- Hand knob that draws a drone's removable wing against the fuselage and keeps it there. Two per aircraft, 50 a year.
- Datum: centre of the face on which the knob bears.
- It bears on the end of a fixed nylon tube, 11 mm outside and 6.6 mm inside.
- An aluminium M6 threaded rod comes out of the tube and reaches 8.2 mm past the bearing face. Its other end is screwed 9.8 mm into an insert in the wing, whose root lies 107 mm from the bearing face. Knob and rod must turn as one for good.
- Fingers reach it from above through a hatch opening 70 mm wide.
- Room: 15 mm around the axis and, with the hatch shut, 17 mm along it. With the hatch off, it also moves 11 mm away from the tube while the wing is slid on.
- Load: finger-tight, plus about 25 N of outward pull from the wing, along the axis.
- Cold: down to -20 °C.

Fingers reach this knob from one side only, so it needs a large rim with good grip in little depth. I make it 26 mm across and 11 mm thick, with eight flutes cut 2 mm into the rim.

A thread printed in nylon would wear and creep under tension. Instead a standard M6 steel nut is bonded into a hexagonal pocket, 10.2 mm across flats, and the rod is bonded in with it. The nut lies on a 3 mm floor. Tightening presses this floor between nut and tube, so the glue only has to stop the rod turning. The 5.2 mm nut ends level with the rod, 8.2 mm from the knob's own face.

Straight on the tube, the knob could work loose in the cold and let the wing go. From 20 to -20 °C the 110 mm of nylon between nut and wing shrinks about 0.4 mm more than the aluminium rod, and finger-tightening stores only about 0.1 mm of spring. So I put a rubber washer between knob and tube: EPDM of 60 Shore A, 11 mm outside, 6.4 mm inside and 3 mm thick. Finger-tight, at about 100 N, it gives by about 0.8 mm, so it still presses with about 40 N at -20 °C, more than the wing's pull. The washer holds knob and rod up to 3 mm further from the wing. That leaves at least 6.8 mm of rod in the wing's insert, which is enough for M6, and the knob ends at most 14 mm from the tube, within the 17 mm under the shut hatch. The washer goes onto the rod before the knob is bonded on, as it can't be slipped on afterwards.

PA12 powder printing suits the pocket and flutes without tooling. The knob lies on its bearing face, so the hexagon stands upright. The 6.2 mm bore has a small lead-in for the rod.

CAD program (FreeCAD, mm):

```python
"""Wing knob."""

import math

import FreeCAD as App
import Part
from FreeCAD import Vector

LEAD_IN = 0.4
THUMB_D = 26
THUMB_T = 11
THUMB_FLOOR = 3
M6_NUT = (10, 5.2)


def rod(d, start, end):
    way = end - start
    return Part.makeCylinder(d / 2, way.Length, start, way)


def bore(d, mouth, end, lead=LEAD_IN):
    """A hole with a lead-in at its mouth."""
    way = (end - mouth).normalize()
    cone = Part.makeCone(d / 2 + lead + 0.1, d / 2, lead + 0.1, mouth - way * 0.1, way)
    return rod(d, mouth + way * lead, end).fuse(cone)


def make_wing_knob():
    """A fluted knob with a nut bonded into its hexagon. Origin where it bears, on a 3 mm rubber washer."""
    knob = Part.makeCylinder(THUMB_D / 2, THUMB_T)
    flute = Part.makeCylinder(3.5, THUMB_T, Vector(THUMB_D / 2 + 1.5, 0, 0))
    knob = knob.cut([flute.rotated(Vector(0, 0, 0), Vector(0, 0, 1), i * 45) for i in range(8)])

    corner = (M6_NUT[0] / 2 + 0.1) / math.cos(math.pi / 6)
    points = [
        Vector(corner * math.cos(i * math.pi / 3), corner * math.sin(i * math.pi / 3), THUMB_FLOOR)
        for i in range(6)
    ]
    hexagon = Part.Face(Part.makePolygon(points + points[:1]))
    knob = knob.cut(hexagon.extrude(Vector(0, 0, THUMB_T)))

    knob = knob.cut(bore(6.2, Vector(0, 0, 0), Vector(0, 0, THUMB_FLOOR)))
    return knob.removeSplitter()


result = make_wing_knob()
Part.show(result)
```
